- Bears the end third of a profile guide rail on the vertical side of a welded tube with a 5 mm wall.
- Datum: y from the tube's end, z from the rail's lower edge.
- Rail: 34 mm wide, 1 mm chamfer at its foot, M8 screws on its centreline every 80 mm, from y = 60 to 1,420 here. Each screw reaches 13 mm below the rail.
- The next length of seat begins at y = 1,488. A 20 mm cap closes the tube's end, flush with its side.
- The guide block's underside runs 7.5 mm above the rail's base.
- Load: 7 kN down, across the rail, from a block 80 mm long.
- The rail must lie straight over 4.3 m although the beam distorts in welding. The shop's mill reaches 1.6 m in one set-up.
- 240 a year.

A thin tube wall is neither flat nor thick enough for rail screws, so the rail gets its own bar of S355, welded on. It is 1,496 mm long, within one reach of the mill. Eight of those millimetres lap over the tube's cap, so the bare wall never carries the rail's end alone.

The bar is 45 mm wide. Its rail face is 15 mm thick, which takes the screws' 13 mm. Below the rail a shoulder 7 mm wide stands 5 mm proud. The rail rests on it, so the weight does not hang on screw friction: 7,000 N / (80 x 4 mm) = 22 MPa. The guide block still clears the shoulder by 2.5 mm.

The step and the 18 threads are milled after welding. All lengths are then ground in one clamping, which runs across the joints and makes one straight seat.

CAD program (CadQuery, mm):

```python
"""Rail seat. x runs along the bar from its middle, which lies at the brief's y = 740; y is the brief's z, up from the rail's lower edge; z points outward from the tube's side."""

import cadquery as cq

LENGTH = 4440
END_T = 20
CAP_T = 20
TUBE_L = LENGTH - 2 * (END_T + CAP_T)
SEAT_T, SEAT_STOCK = 15, 20
RAIL_SEAT_COUNT = 3  # lengths that the mill roughs in one reach; the grinder runs across their joints
RAIL_SEAT_LAP = 8  # each rail's seat runs on over the edges of both caps, whose seams are ground flush there, and is welded round its ends
RAIL_SEAT_W = 45
RAIL_SEAT_SHOULDER = 7
RAIL_L = 4320
RAIL_W = 34
RAIL_PITCH = 80
RAIL_HOLES = [(k + 0.5) * RAIL_PITCH - RAIL_L / 2 for k in range(RAIL_L // RAIL_PITCH)]

RAIL_SEAT_PITCH, RAIL_SEAT_RUN = RAIL_L / RAIL_SEAT_COUNT, TUBE_L + 2 * RAIL_SEAT_LAP
RAIL_SEAT_L = RAIL_SEAT_RUN - 2 * RAIL_SEAT_PITCH
RAIL_SEAT_THREADS = [(x, RAIL_W / 2) for x in RAIL_HOLES if abs(x) < RAIL_SEAT_PITCH / 2]
length = RAIL_SEAT_L
width = RAIL_SEAT_W
shoulder = RAIL_SEAT_SHOULDER
threads = RAIL_SEAT_THREADS

bar = (
    cq.Workplane("YZ")
    .polyline([(-shoulder, 0), (width - shoulder, 0), (width - shoulder, SEAT_T), (0, SEAT_T), (0, SEAT_STOCK), (-shoulder, SEAT_STOCK)])
    .close()
    .extrude(length / 2, both=True)
)
holes = cq.Workplane("XY").pushPoints(threads).circle(8 / 2).extrude(SEAT_STOCK)

result = bar.cut(holes)
```
